We need the moving contact that takes the arc in a 4000 A breaker. It is brazed to the flat front of a copper finger 7.94 wide. Take the centre of contact as datum: the finger's face lies 3.5 behind it, and stays flat to 6.8 above it before sloping back into a horn. The fixed contact is a flat block 15 high, centred on the datum; two of these contacts, 8.1 apart, share its width of 20. The finger touches with 16 N and ends at 28 N, tilting about 4° as it beds in. A pole may have to break 150 kA, and four of these contacts share it. Expect air, arc heat and metal vapour. 16,000 a year.

The arc burns on this piece at every opening, so erosion and welding matter more than resistance. Tungsten-copper suits that: the tungsten skeleton stands the heat and the copper carries the current. At 16,000 a year it is pressed to shape from tungsten powder, sintered and filled with copper.

The tip is 12 high, so its upper edge ends 6 above centre, still on the finger's flat. Its width of 7.54 leaves 0.2 of finger each side. The back is flat for brazing.

The front is an arc that falls 0.8 over each half height, a radius of about 23. Its edges stand at 15°, so a 4° tilt rolls the contact over the crown and never on to a corner. The profile is constant across the width, which suits a simple die.

CAD program (FreeCAD, mm):

```python
"""Arcing contact tip."""

import FreeCAD as App
import Part
from FreeCAD import Vector

CAM_T = 7.94
MOVING_TIP_T = 3.5
TIP_HIGH = 14

high = TIP_HIGH - 2
half_width = CAM_T / 2 - 0.2


def side(y, z):
    return Vector(-half_width, y, z)


outline = Part.makePolygon([
    side(-0.8, high / 2),
    side(-MOVING_TIP_T, high / 2),
    side(-MOVING_TIP_T, -high / 2),
    side(-0.8, -high / 2),
])
arc = Part.Arc(side(-0.8, -high / 2), side(0, 0), side(-0.8, high / 2)).toShape()
profile = Part.Face(Part.Wire(outline.Edges + [arc]))

result = profile.extrude(Vector(2 * half_width, 0, 0))
Part.show(result)
```
